Inside a robot's head, two of these sit on the ends of the nodding shaft. Each holds one side of the camera plate in front and one half of the head's shell. 40 a year, and one design should serve both sides.

Datum: the shaft's axis, and the part's middle plane 44 mm from the head's centre.
- Shaft: 8 mm, ending 4 mm outside the middle plane, with an M3 thread across it in that plane.
- Camera plate: upright, 78 mm ahead, screws at heights 11 and 55.
- Shell, behind: screws 52 mm back, 10 above and 10 below the axis.
- Shell, chin: one screw from below, 60 mm ahead, seated at axis height.
- All these screws are M3 and lie in the middle plane.
- Parts on the shaft reach to 5 mm inside the middle plane.
- Nodding motor: 28 mm thick, fixed to the neck, parallel to the shaft and 52 mm straight above it. With its encoder it reaches through the plane of one of the two parts.
- The head nods 25° up and 40° down.
- Peak nodding torque: 1.75 N m for each part.

With every screw in one plane, a flat plate does the job, and fits either side. It is milled from aluminium, 8 mm thick: the shaft then ends flush, 1 mm stays free toward the parts on the shaft, and an M3 thread in the edge has 2.5 mm of metal on each side.

From the shaft a beam 24 mm deep runs back to a pad 32 mm high for the two shell screws. In front the plate widens into a triangle up to 61 mm, which backs the camera plate at both of its screws. Its sloping edge stays over 6 mm clear of the motor when the head looks right up. A 24 mm hole in the triangle saves about 10 g.

A cross screw through the beam enters the shaft's thread, so the arm cannot slip round. At 1.75 N m it bears 1.75/0.004 = 440 N at the shaft's surface, about 98 MPa over its 4.5 mm² core. The five edge threads are 8 mm deep and made in a jig.

CAD program (CadQuery, mm):

```python
"""Carrier arm. Carries the camera plate in front and a head shell behind."""

import cadquery as cq

TILT_SHAFT = 8
CARRIER_T = 8
CARRIER_X = -78
CARRIER_BACK = 52
CARRIER_SCREWS = (11, 55)
NAPE_SCREWS = (-10, 10)
CHIN_SCREW = -60
DOWN = (0, 0, -1)
BACK = (1, 0, 0)
FRONT = (-1, 0, 0)
RIGHT = (0, 1, 0)
PITCH = {2: 0.4, 3: 0.5, 4: 0.7, 5: 0.8, 6: 1, 8: 1.25}
CLEAR = {2: 2.4, 3: 3.4, 4: 4.5, 5: 5.5, 6: 6.6, 8: 9}


def drill(body, places, out, d, depth):
    """Holes from points on a face; out points out of the face."""
    for place in places:
        plane = cq.Plane(origin=place, normal=out)
        body = body.cut(cq.Workplane(plane).circle(d / 2).extrude(-depth))
    return body


def tap(body, places, out, d, depth):
    """Blind threads: the core drill runs three pitches further."""
    body = drill(body, places, out, d, depth)
    return drill(body, places, out, d - PITCH[d], depth + 3 * PITCH[d])


def prism(points, thickness):
    """A plate about the XZ plane from corners (x, z, radius)."""
    body = cq.Workplane("XZ").polyline([p[:2] for p in points]).close().extrude(thickness / 2, both=True)
    for x, z, radius in points:
        body = body.edges(cq.selectors.NearestToPointSelector((x, 0, z))).fillet(radius)
    return body


arm = prism([(CARRIER_X, 0, 1), (CHIN_SCREW + 12, 0, 20), (-12, -12, 12), (CARRIER_BACK - 18, -12, 8), (CARRIER_BACK - 12, -16, 3), (CARRIER_BACK, -16, 1), (CARRIER_BACK, 16, 1), (CARRIER_BACK - 12, 16, 3),
             (CARRIER_BACK - 18, 12, 8), (-15, 12, 20), (CARRIER_X + 12, 61, 6), (CARRIER_X, 61, 1)], CARRIER_T)
arm = drill(arm, [(0, CARRIER_T / 2, 0)], RIGHT, TILT_SHAFT, CARRIER_T)
arm = drill(arm, [(-50, CARRIER_T / 2, 23)], RIGHT, 24, CARRIER_T)
arm = drill(arm, [(0, 0, -12)], DOWN, CLEAR[3], 24)
arm = tap(arm, [(CARRIER_X, 0, z) for z in CARRIER_SCREWS], FRONT, 3, 8)
arm = tap(arm, [(CARRIER_BACK, 0, z) for z in NAPE_SCREWS], BACK, 3, 8)
arm = tap(arm, [(CHIN_SCREW, 0, 0)], DOWN, 3, 8)

result = arm
```
